- Takes a wheel motor's torque to the first gear, and a parking brake's torque back: 1.4 N m at 2,400 rpm, 3.2 N m peak, 1.2 N m braking.
- Datum: the motor housing's front face, z towards the gears.
- Bearings: 6001 from z −1.5 to 6.5; 6000 from −41 to −33.
- Rotor hub: 12 mm press bore, z −25 to −1.5, key 4 × 4 × 8.
- Brake disc hub: 8 mm slip bore, z −57.2 to −47.2, key 2 × 2 × 8.
- Mating gear: 57 teeth, module 1, 20°, profile shift −0.3, teeth from z 9.5 to 17.5, centre distance 35.5 mm. The ratio wanted is about 4:1.
- The gear end must pass a 21 mm hole from the motor's side.
- Greased gears, both directions.
- 400 a year.

A 4:1 ratio at 35.5 mm leaves 14 teeth for the pinion. That is too small to bore and key on a 12 mm shaft, since its root is only 12.1 mm across, so the teeth are cut on the shaft itself. A profile shift of +0.3 avoids undercut, and the wheel's −0.3 balances it, so the centre distance stays at 35.5 mm.

The peak tooth force is 2 × 3,200 / 14 = 457 N. Over 8 mm of contact, with a form factor near 3, that makes about 170 MPa at the root. The shaft is turned from 16MnCr5, hobbed, case-hardened and ground.

It is 75.5 mm long and steps down from the pinion: 12 mm for bearing and hub, 11.6 mm of relief, 10 mm for the rear bearing, 8 mm for the brake. Everything slides on from the rear, and the pinion's face stops the front bearing. The 11 mm pinion covers the mating teeth fully and passes the hole at 16.6 mm.

The part in CadQuery (millimetres):

```python
"""Rotor shaft."""

import math
import cadquery as cq

PLAY = 0.05  # a running or slip fit; half of it is taken off the diameter of the brake's seat
K5 = 0.008
LEAD = 0.5  # lead-in chamfer
MOTOR_L = 60
STATOR_SEAT = 10
WHEEL_STACK = 13
MAGNET_OVER = 2
SHIELD_DEPTH = 16
WAVE_GAP = 1
BRAKE_BORE = 8
B6000 = (10, 26, 8)
B6001 = (12, 28, 8)
MODULE, BACKLASH, PRESSURE = 1, 0.08, 20
PINION = 14
SHIFT = 0.3
PINION_Z, PINION_W = 6.5, 11
KEY_2 = (2, 8, 1.2)
KEY_4 = (4, 8, 2.5)
ROTOR_KEY_Z, BRAKE_KEY_Z = -16, 8 - MOTOR_L


def polar(r, angle):
    return r * math.cos(math.radians(angle)), r * math.sin(math.radians(angle))


def flank(teeth, shift, backlash, root, tip):
    """Three points (radius, half angle) on an involute flank, from its foot to its tip."""
    base, pressure = MODULE * teeth / 2 * math.cos(math.radians(PRESSURE)), math.radians(PRESSURE)
    involute = lambda a: math.tan(a) - a
    half = (math.pi / 2 + 2 * shift * math.tan(pressure) - backlash / MODULE) / teeth + involute(pressure)
    foot = max(root, base)
    return [(r, math.degrees(half - involute(math.acos(base / r)))) for r in (foot, (foot + tip) / 2, tip)]


def gear(teeth, shift, z, width):
    """Spur gear with a tooth on +x, standing on z."""
    pitch = MODULE * (teeth / 2 + shift)
    root, tip = pitch - 1.25 * MODULE, pitch + MODULE
    side = flank(teeth, shift, BACKLASH, root, tip)
    step, foot = 360 / teeth, side[0][1]
    outline = cq.Workplane("XY", origin=(0, 0, z)).moveTo(*polar(root, -foot))
    for k in range(teeth):
        middle = step * k
        up, down = ([polar(r, middle + way * a) for r, a in side] for way in (-1, 1))
        outline = (
            outline.lineTo(*up[0])
            .threePointArc(up[1], up[2])
            .threePointArc(polar(tip, middle), down[2])
            .threePointArc(down[1], down[0])
            .lineTo(*polar(root, middle + foot))
            .threePointArc(polar(root, middle + step / 2), polar(root, middle + step - foot))
        )
    return outline.close().extrude(width)


def keyseat(key, shaft, z):
    """The key's seat, on the +x side of a shaft."""
    return (
        cq.Workplane("YZ", origin=(shaft / 2 - key[2], 0, z))
        .slot2D(key[1], key[0], 90)
        .extrude(key[0])
    )


MAGNET_Z = MAGNET_OVER - STATOR_SEAT  # the magnets' front face
REAR_BEARING_Z = SHIELD_DEPTH + 2 + WAVE_GAP - MOTOR_L  # the 6000's rear face
ROTOR_END_Z = REAR_BEARING_Z - 17
ROTOR_HUB_Z = MAGNET_Z - WHEEL_STACK - 2 * MAGNET_OVER

brake, rear, seat, shoulder = (BRAKE_BORE - PLAY / 2) / 2, (B6000[0] + K5) / 2, (B6001[0] + K5) / 2, REAR_BEARING_Z + B6000[2]
shaft = (
    cq.Workplane("XZ")
    .polyline([
        (0, ROTOR_END_Z),
        (brake - LEAD, ROTOR_END_Z),
        (brake, ROTOR_END_Z + LEAD),
        (brake, REAR_BEARING_Z - 1),
        (rear - LEAD, REAR_BEARING_Z - 1),
        (rear, REAR_BEARING_Z - 1 + LEAD),
        (rear, shoulder),
        (seat - 0.2, shoulder),
        (seat - 0.2, ROTOR_HUB_Z - 1),
        (seat, ROTOR_HUB_Z),
        (seat, PINION_Z),
        (0, PINION_Z),
    ])
    .close()
    .revolve(360, (0, 0, 0), (0, 1, 0))
    .union(gear(PINION, SHIFT, PINION_Z, PINION_W))
    .cut(keyseat(KEY_4, B6001[0], ROTOR_KEY_Z))
    .cut(keyseat(KEY_2, BRAKE_BORE, BRAKE_KEY_Z))
)

result = shaft
```
